- Hand knob that winds a wafer probe station's stage back and forth: 50 turns for 100 mm, by finger and thumb.
- Distances run outward along the shaft, from a point 1 mm in front of the base's wall.
- Shaft: 4.96 across, ending at 15, with a flat 2 mm from its axis between 1 and 15. It steps down to this size at -5, behind the wall. It is 304 stainless, which yields near 215 MPa.
- Knob and shaft also travel 100 mm sideways along a slot in the wall, so nothing may rub there.
- Abuse: 100 N sideways on the grip, and 2 N m with the stage at its stop.
- It must come off while the wall is in place.
- Yearly need: 60.

The thin shaft decides how far out the grip may sit. The grip is 15 wide beyond a 7 mm hub, so its middle lies 19.5 from the shaft's step. With 100 N sideways the shaft bends there with 100 × 19.5 / 12.0 = 163 MPa. A hub of 14 would make it 221, above the 215 yield.

The hub can't be much shorter either. It holds an M3 set screw at half its length, and leaves 8 mm between wall and grip for the key.

The grip is 48 across, finely knurled, with 1 mm chamfers. The bore is 5 mm and 17 deep, so the shaft's end doesn't touch bottom. The set screw bears on the flat. Whether it holds 2 N m at the stop has to be tested.

Apart from the screw's hole it is round, so it is turned from 6061 bar, with the bore reamed, and clear anodised.

The model, in CadQuery:

```python
"""Short knob."""

import cadquery as cq

KNOB_D, KNOB_T, KNOB_HUB_D, KNOB_SHAFT, KNOB_GRIP, KNOB_SET = 48, 15, 18, 5, 15, 3.5
SHORT_HUB = 7

hub = SHORT_HUB

# the rim is finely knurled
part = (
    cq.Workplane("XY", origin=(0, 0, hub))
    .circle(KNOB_D / 2)
    .extrude(KNOB_T)
    .edges("%CIRCLE")
    .chamfer(1)
)
part = part.union(cq.Workplane("XY").circle(KNOB_HUB_D / 2).extrude(hub))
part = part.cut(cq.Workplane("XY").circle(KNOB_SHAFT / 2).extrude(KNOB_GRIP + 2))
part = part.cut(
    cq.Workplane("YZ", origin=(KNOB_HUB_D / 2, 0, KNOB_SET))
    .circle(3 / 2)
    .extrude(-KNOB_HUB_D / 2)
)

result = part
```
